- Blocks the pawl of a costume handcuff, so that the cuff can no longer tighten; turned from outside by a small lever.
- Datum: its own axis, x toward the chain.
- Plates: inner faces 5.24 mm apart; holes 3.1 mm at the back, 4.0 mm at the front; each 1.21 mm thick.
- Lever: 1.21 mm thick, lies 0.15 mm above the front plate. It must turn with the cam and stay on.
- Pawl heel: 1.7 mm thick, next to the back plate. Its face runs from (4.1, -5.2) to (2.1, -6.3).
- Positions: blocking, and free 26 degrees clockwise of that, seen from the front.
- A spring arm above the heel presses on the cam to hold either position.
- Load: about 115 N from the heel, which must not turn the cam.
- Greased inside. 400,000 a year.

The heel must not turn the cam, so the lobe meets it end on: when it blocks, its centreline is square to the heel's face and the force runs through the axis. The lobe reaches 6.5 mm, which leaves 0.05 mm at the heel. Only 1.7 mm of its depth is loaded, at a width of about 1.6 mm after draft: 115 / 2.7 = 43 MPa in its section.

Zinc bears that, though the round tip will bed in slightly, and die casting gives shaft, lobe and drive in one piece. It parts across the middle of the shaft, with 2 degrees of draft on the lobe.

The journals are 2.95 and 3.85 mm. The hub between them is 5.2 mm across, wider than either hole, so the cam cannot fall out. It is 4.94 mm deep, which leaves 0.3 mm of end play and lets the spring arm bear on the lobe above the heel.

An oblong tang, 3.1 x 1.9 mm, drives the lever, and its end is staked over to hold it. The casting is passivated.

The model, in FreeCAD:

```python
"""Lock cam.

Drawn with x along the lever, and z = 0 on the back plate's outer face, z toward the front.
From x toward the chain, it stands turned by -67 degrees about z when it blocks, and by -93 when it is free.
"""

import math

import FreeCAD as App
import Part
from FreeCAD import Vector

SHEET = 1.21  # 18 gauge: plates and levers
THICK = 3.04  # 11 gauge, cold-rolled to 0.06 either way: bow
SHIM = 1
PLAY, END_PLAY, BOW_PLAY = 0.15, 0.3, 0.2  # of a pin in its hole; along it, for the works and for the bow
GAP = THICK + 2 * SHIM + BOW_PLAY  # between the plates
FACE = 2 * SHEET + GAP
MIDDLE = SHEET + GAP / 2
CORNER = 0.7  # usual radius of a small corner
DRAFT, CAST_R = 2, 0.4  # of the die castings
CAM_FRONT_HOLE = 4
CAM_BACK_HOLE = 3.1
HEAD_RIM = 0.25
LEVER_Z = FACE + END_PLAY / 2
STAKE, STAKE_HIGH, STAKE_SLOPE = (3.8, 2.6, 0.8), 0.3, 20
TANG_LONG, TANG_WIDE, TANG_CORNER = 3.1, 1.9, 0.6
CAM_R, LOBE_LONG, LOBE_WIDE, LOBE_ANGLE = 2.6, 5.6, 1.8, 7  # locked, the lobe stands square on the pawl's heel, 0.05 off it

ORIGIN, Z = Vector(0, 0, 0), Vector(0, 0, 1)


def tapered_bar(x0, x1, wide, high, inset):
    """Bar along x, its two sides leaning in by inset at the top."""
    y = wide / 2
    section = Part.makePolygon([
        Vector(x0, -y, 0),
        Vector(x0, y, 0),
        Vector(x0, y - inset, high),
        Vector(x0, -y + inset, high),
        Vector(x0, -y, 0),
    ])
    return Part.Face(section).extrude(Vector(x1 - x0, 0, 0))


def tapered_sector(x, y, radius, high, inset, start, angle):
    """Sector of a cone about (x, y), from the start angle on."""
    sector = Part.makeCone(radius, radius - inset, high, ORIGIN, Z, angle)
    sector.rotate(ORIGIN, Z, start)
    sector.translate(Vector(x, y, 0))
    return sector


back, front = (CAM_BACK_HOLE - PLAY) / 2, (CAM_FRONT_HOLE - PLAY) / 2

diagonal = math.sqrt(0.5)
p1 = Vector(0, 0, 0)
p2 = Vector(back - CAST_R, 0, 0)
p3 = Vector(back - CAST_R + CAST_R * diagonal, 0, CAST_R - CAST_R * diagonal)
p4 = Vector(back, 0, CAST_R)
p5 = Vector(back, 0, MIDDLE)
p6 = Vector(front, 0, MIDDLE)
p7 = Vector(front, 0, LEVER_Z - HEAD_RIM)
p8 = Vector(front - HEAD_RIM + HEAD_RIM * diagonal, 0, LEVER_Z - HEAD_RIM + HEAD_RIM * diagonal)
p9 = Vector(front - HEAD_RIM, 0, LEVER_Z)
p10 = Vector(0, 0, LEVER_Z)
profile = Part.Wire([
    Part.LineSegment(p1, p2).toShape(),
    Part.Arc(p2, p3, p4).toShape(),
    Part.LineSegment(p4, p5).toShape(),
    Part.LineSegment(p5, p6).toShape(),
    Part.LineSegment(p6, p7).toShape(),
    Part.Arc(p7, p8, p9).toShape(),
    Part.LineSegment(p9, p10).toShape(),
    Part.LineSegment(p10, p1).toShape(),
])
journals = Part.Face(profile).revolve(ORIGIN, Z, 360)

# centre of the radius at the lobe's root, and its direction from the hub
root_y = LOBE_WIDE / 2 + CORNER
root_x = math.sqrt((CAM_R + CORNER) ** 2 - root_y**2)
root_angle = math.degrees(math.atan2(root_y, root_x))

# a hub with a round-ended lobe, with draft both ways from the parting plane
lobe_high = (GAP - END_PLAY) / 2
inset = lobe_high * math.tan(math.radians(DRAFT))
hub = tapered_sector(0, 0, CAM_R, lobe_high, inset, root_angle, 360 - 2 * root_angle)
root = Part.Face(
    Part.makePolygon([ORIGIN, Vector(root_x, -root_y, 0), Vector(root_x, root_y, 0), ORIGIN])
).extrude(Vector(0, 0, lobe_high))
for y in (-root_y, root_y):
    root = root.cut(Part.makeCone(CORNER, CORNER + inset, lobe_high, Vector(root_x, y, 0), Z))
arm = tapered_bar(root_x, LOBE_LONG, LOBE_WIDE, lobe_high, inset)
tip = tapered_sector(LOBE_LONG, 0, LOBE_WIDE / 2, lobe_high, inset, -90, 180)
half = hub.multiFuse([root, arm, tip]).removeSplitter()
lobe = half.fuse(half.mirror(ORIGIN, Z)).removeSplitter()
lobe.rotate(ORIGIN, Z, LOBE_ANGLE)
lobe.translate(Vector(0, 0, MIDDLE))

# tang in the lock lever
tang = Part.makeBox(TANG_LONG, TANG_WIDE, SHEET, Vector(-TANG_LONG / 2, -TANG_WIDE / 2, LEVER_Z))
upright = [e for e in tang.Edges if abs(e.Vertexes[0].Z - e.Vertexes[-1].Z) > SHEET / 2]
tang = tang.makeFillet(TANG_CORNER, upright)

# its staked end
stake_long, stake_wide, stake_r = STAKE
inset = STAKE_HIGH * math.tan(math.radians(STAKE_SLOPE))
x, y = stake_long / 2 - stake_r, stake_wide / 2 - stake_r
lengthwise = tapered_bar(-x, x, stake_wide, STAKE_HIGH, inset)
crosswise = tapered_bar(-y, y, stake_long, STAKE_HIGH, inset)
crosswise.rotate(ORIGIN, Z, 90)
corners = [
    tapered_sector(cx, cy, stake_r, STAKE_HIGH, inset, start, 90)
    for cx, cy, start in ((x, y, 0), (-x, y, 90), (-x, -y, 180), (x, -y, 270))
]
stake = lengthwise.multiFuse([crosswise] + corners).removeSplitter()
stake.translate(Vector(0, 0, LEVER_Z + SHEET))

result = journals.fuse(lobe).fuse(tang).fuse(stake).removeSplitter()
Part.show(result)
```
